In an oil-filled robot gear case, this wheel takes drive from a motor pinion and passes up to 134 N m, reversing, to its shaft. The pinion has 15 teeth of module 1.25, 20° pressure angle and a profile shift of +0.3; the centres are 80 mm apart and the reduction is 7.53. Measure along the shaft from its locating shoulder, positive toward the shoulder's side. The pinion's teeth run from -11 to +9 mm, a bearing stands at -20 mm, and the teeth of the next stage start at +10 mm. The shaft's seat is ground to 28.041 to 28.054 mm and holds an 8 × 7 × 18 mm key. A parallel shaft 108 mm away carries a 68 mm round body alongside. Slip would upset the robot's calibration. Needed: 1200 a year.

The ratio gives 113 teeth, and a shift of -0.3 keeps the 80 mm centres. The tips reach 143 mm, which clears the neighbouring body by 108 - 71.5 - 34 = 2.5 mm. The teeth are 18 mm wide, inside the pinion's 20, so small axial errors don't shorten the contact. I hob them in 16MnCr5 and case-harden them.

Friction must carry the torque, because a key alone lets the wheel rock as it reverses. The bore is ground to 28 H6. At the loosest fit, 0.028 mm of interference under a 46 mm hub gives about 66 MPa. Over the 18 mm between the bore's chamfers, at a friction of 0.15, that holds some 220 N m before the keyway's loss. The broached keyway is the backup.

A recess 124 mm across and 8 mm deep leaves a 10 mm web, saves mass and lets the shaft's shoulder reach it.

The part in CadQuery (millimetres):

```python
"""Intermediate wheel, about z. The shaft's locating shoulder, the brief's zero, is at z = 133, and the brief's positive way is +z."""

import math
import cadquery as cq


def polar(r, angle):
    return r * math.cos(math.radians(angle)), r * math.sin(math.radians(angle))


KEY_DEPTHS = {5: (3, 2.3), 6: (3.5, 2.8), 8: (4, 3.3), 14: (5.5, 3.8)}  # by the key's width: in the shaft, in the hub
LEAD = 0.5  # lead-in on shafts and bores
BACKLASH = 0.015  # mm off each gear; every mesh is set to 0.03 at assembly
MODULE, TEETH, SHIFT = 1.25, 113, -0.3
RIM_START, RIM_END = 123, 141
MID_WEB = 133
SHAFT_DIAMETER, KEY_WIDTH = 28, 8
HUB_START, HUB_DIAMETER = 114, 46
RECESS_DIAMETER = 124

pitch_radius = MODULE * TEETH / 2
root_radius = pitch_radius - MODULE * (1.25 - SHIFT)
tip_radius = pitch_radius + MODULE * (1 + SHIFT)


def teeth():
    """The toothed rim, solid to the axis: involute teeth at 20 degrees, one centred on x."""
    pressure = math.radians(20)
    thick = MODULE * (math.pi / 2 + 2 * SHIFT * math.tan(pressure)) - BACKLASH

    def half(r):
        roll = math.acos(min(pitch_radius * math.cos(pressure) / r, 1))
        return math.degrees(thick / 2 / pitch_radius + math.tan(pressure) - pressure - math.tan(roll) + roll)

    step = 360 / TEETH
    flank = [(r, half(r)) for r in (root_radius, (root_radius + tip_radius) / 2, tip_radius)]
    outline = cq.Workplane("XY", origin=(0, 0, RIM_START))
    for k in range(TEETH):
        rise = [polar(r, k * step - a) for r, a in flank]
        fall = [polar(r, k * step + a) for r, a in flank[::-1]]
        outline = outline.lineTo(*rise[0]) if k else outline.moveTo(*rise[0])
        outline = outline.threePointArc(*rise[1:]).lineTo(*fall[0]).threePointArc(*fall[1:])
    return outline.close().extrude(RIM_END - RIM_START)


hub = (
    cq.Workplane("XY", origin=(0, 0, HUB_START))
    .circle(HUB_DIAMETER / 2)
    .extrude(MID_WEB - HUB_START)
    .faces("<Z")
    .edges()
    .chamfer(LEAD)
)

# bore and recess, with their lead-ins
bore, recess = SHAFT_DIAMETER / 2, RECESS_DIAMETER / 2
hollow = (
    cq.Workplane("XZ")
    .polyline(
        [
            (0, HUB_START),
            (bore + LEAD, HUB_START),
            (bore, HUB_START + LEAD),
            (bore, MID_WEB - LEAD),
            (bore + LEAD, MID_WEB),
            (recess, MID_WEB),
            (recess, RIM_END - LEAD),
            (recess + LEAD, RIM_END),
            (0, RIM_END),
        ]
    )
    .close()
    .revolve(360, (0, 0), (0, 1))
)

# through the whole length of the hub
keyway = cq.Workplane("XY", origin=(0, 0, HUB_START)).box(
    bore + KEY_DEPTHS[KEY_WIDTH][1],
    KEY_WIDTH,
    RIM_END - HUB_START,
    centered=(False, True, False),
)

result = teeth().union(hub).cut(hollow).cut(keyway)
```
